Two light bars stand on the sloping nose of an orchard mower, and one of these parts holds each end of a bar. The bar weighs 0.37 kg and has an M6 thread in the middle of each end face. That thread must sit 25 mm above the sheet-metal nose. The nose has its own M6 thread 16 mm outboard of the end face. The nose slopes by 21°, but the bar must shine level, so its angle has to be adjustable. Expect shocks of 10 g, rain, and scratches from twigs. With four on each machine, 800 are needed a year.

Two threads at right angles suggest a simple angle piece. It is 20 mm wide, cut from 2 mm sheet and folded once, with a 6.6 mm hole in each leg. A single screw on the bar's axis lets the bar turn to level and then clamps it. The upright ends in a 10 mm radius round that screw, and the foot is 24 mm long.

Sideways shock is the worst case, since it bends the upright across its thickness. Half the bar at 10 g is 18 N; 23 mm above the foot it gives 0.41 N m, or 31 MPa in a 20 x 2 mm section.

Turning the bar and brushing against twigs would wear through a coating. Stainless 304 needs none, and tumbling takes off the sharp edges.

The model, in build123d:

```python
"""Lamp bracket. From the light bar's end face, on the nose."""

from build123d import *

SHEET = 2
CLEAR = {3: 3.4, 4: 4.5, 5: 5.5, 6: 6.6, 8: 9, 10: 11, 12: 13.5}  # ISO 273 medium
LAMP_STAND = 25
LAMP_FOOT, LAMP_FOOT_SCREW, LAMP_BRACKET_W = 24, 16, 20


def beside(points, distance):
    """The corners of a polyline moved to its left."""
    corners = [Vector(p) for p in points]
    left = [Vector(0, 0, 1).cross(b - a).normalized() for a, b in zip(corners, corners[1:])]
    return [c + (u + v) * (distance / (1 + u.dot(v))) for c, u, v in zip(corners, [left[0], *left], [*left, left[-1]])]


def folded(points, thickness, radius=None):
    """Section of a folded sheet: the sharp corners of one face, with the metal on their left. Inside radius: one thickness."""
    radius = radius or thickness
    near, far = [Vector(p) for p in points], beside(points, thickness)
    section = Face(Wire.make_polygon(near + far[::-1]))
    for k in range(1, len(near) - 1):
        turns_left = (near[k] - near[k - 1]).cross(near[k + 1] - near[k]).Z > 0
        outer, inner = (near[k], far[k]) if turns_left else (far[k], near[k])
        for corner, r in ((outer, radius + thickness), (inner, radius)):
            section = section.fillet_2d(r, [section.vertices().sort_by_distance(corner)[0]])
    return section


def along_y(section, start, end, mode=Mode.ADD):
    """Extrudes a section drawn in (x, z)."""
    extrude(Plane.XZ.offset(-start) * section, end - start, dir=(0, 1, 0), mode=mode)


def rounds(d, start, end, spots=((0, 0),), plane=Plane.XY, mode=Mode.ADD):
    """Cylinders at spots of a plane, between two heights over it."""
    with Locations(plane.offset((start + end) / 2)), Locations(*spots):
        Cylinder(d / 2, abs(end - start), mode=mode)


def holes(d, start, end, spots=((0, 0),), plane=Plane.XY):
    rounds(d, start, end, spots, plane, Mode.SUBTRACT)


half = LAMP_BRACKET_W / 2
with BuildPart() as bracket:
    along_y(folded([(0, LAMP_STAND), (0, 0), (LAMP_FOOT, 0)], SHEET), -half, half)
    rounds(LAMP_BRACKET_W, 0, SHEET, [(0, LAMP_STAND)], Plane.YZ)
    holes(CLEAR[6], 0, SHEET, [(0, LAMP_STAND)], Plane.YZ)
    holes(CLEAR[6], 0, SHEET, [(LAMP_FOOT_SCREW, 0)])

result = bracket.part
```
